The intake of a small underwater thruster needs a fairing in front of its fixed hub, to lead water smoothly into the duct and to cover the turning end of the shaft. The hub's flat front face is 40 mm across and has two blind 2.3 mm pilot holes, 9 mm deep, at 13.5 mm either side of the axis; a collar 11 mm across turns in the middle and reaches 6.1 mm ahead of the face, and the shaft's end reaches 6.5 mm. The fairing is flooded, so it bears no depth pressure, only a flow of about 3 m/s and knocks; nothing may stand more than 47 mm ahead of the face, and 120 are needed a year in fresh and salt water.

Flow and knocks are the only loads, so sintered PA12 is strong enough, and it needs no mould for 120 a year. It is smoothed and painted, because the raw surface is rough.

The base is 40 mm across, flush with the hub. From there a curved flank runs to a rounded tip about 36 mm ahead, well inside the 47 mm allowed. The round tip also survives a knock better than a point.

Inside is a tapered hollow 18 mm across at its mouth. It clears the turning collar by more than 2 mm all round. The hub closes its mouth, and without openings of its own water would only seep in, and air would stay trapped when the nose points up. So a 3 mm hole runs along the axis through the tip, and a notch 3 mm wide and 2 mm deep crosses the whole base from rim to rim. On a thruster that lies level, the screws stand one above the other, and air gathers at the top of the hollow's mouth. The notch therefore runs 30 degrees from the line of the screws: one of its ends lies high enough to let out all but a sliver of the air, and more than 3 mm of plastic is left between it and each screw's hole.

Two tapping screws of 2.9 x 13 mm sit at the bottom of 6 mm wells, 6 mm above the base. Their heads stay out of the flow, and 7 mm of each screw bites into the hub, short of the pilot's end.

The part in OpenSCAD (millimetres):

```openscad
// Nose cone. z points ahead along the axis, and the hub's front face lies at z = 8.

$fn = 96;
eps = 0.01;

SIDES = [1, -1];  // either side of the axis
HUB_R = 20;
HUB_FRONT = 8;
CONE_TIP = 44;
CONE_SCREW_R = 13.5;
CONE_SEAT = 14;
VENT_D = 3;
VENT_NOTCH = [3, 2];  // the notch's width and depth
VENT_ANGLE = 60;  // the notch's angle from x, which is 30 degrees from the screws

CONE_SCREWS = [for (s = SIDES) [0, s * CONE_SCREW_R]];

// Centre of the circle through three points.
function arc_centre(a, b, c) =
    let (d = 2 * (a.x * (b.y - c.y) + b.x * (c.y - a.y) + c.x * (a.y - b.y)))
    [
        (a * a * (b.y - c.y) + b * b * (c.y - a.y) + c * c * (a.y - b.y)) / d,
        (a * a * (c.x - b.x) + b * b * (a.x - c.x) + c * c * (b.x - a.x)) / d
    ];

function arc(centre, r, from, to, first = 0, steps = 48) =
    [for (i = [first:steps])
        let (t = from + (to - from) * i / steps)
        centre + r * [cos(t), sin(t)]];

// Half the section of a cone with a curved flank and a round tip.
// "below" extends it straight down past the base.
module ogive(r, base, tip, nose, below = 0) {
    start = [r, base];
    c = arc_centre(start, [0.76 * r, base + 0.55 * (tip - base)], [0, tip]);
    flank_r = norm(start - c);
    // the nose's circle sits on the axis and touches the flank from inside
    nose_c = [0, c.y + sqrt(pow(flank_r - nose, 2) - c.x * c.x)];
    a0 = atan2(base - c.y, r - c.x);
    a1 = atan2(nose_c.y - c.y, -c.x);

    polygon(concat(
        [[0, base - below]],
        below > 0 ? [[r, base - below]] : [],
        arc(c, flank_r, a0, a1),
        arc(nose_c, nose, a1, 90, first = 1)
    ));
}

module cone() {
    difference() {
        rotate_extrude()
            ogive(HUB_R, HUB_FRONT, CONE_TIP + 1.5, 6);

        // room for the collar
        rotate_extrude()
            ogive(CONE_SCREW_R - 4.5, HUB_FRONT, CONE_TIP - 7, 2, below = eps);

        for (p = CONE_SCREWS)
            translate(p) {
                cylinder(d = 3.2, h = CONE_SEAT + eps);
                translate([0, 0, CONE_SEAT])
                    cylinder(r = 3, h = CONE_TIP);
            }

        // lets air out when the nose points up
        cylinder(d = VENT_D, h = 2 * CONE_TIP);

        // lets water in, and air out when the nose lies level
        rotate([0, 0, VENT_ANGLE])
            translate([-HUB_R - 1, -VENT_NOTCH[0] / 2, HUB_FRONT - eps])
                cube([2 * HUB_R + 2, VENT_NOTCH[0], VENT_NOTCH[1] + eps]);
    }
}

cone();
```
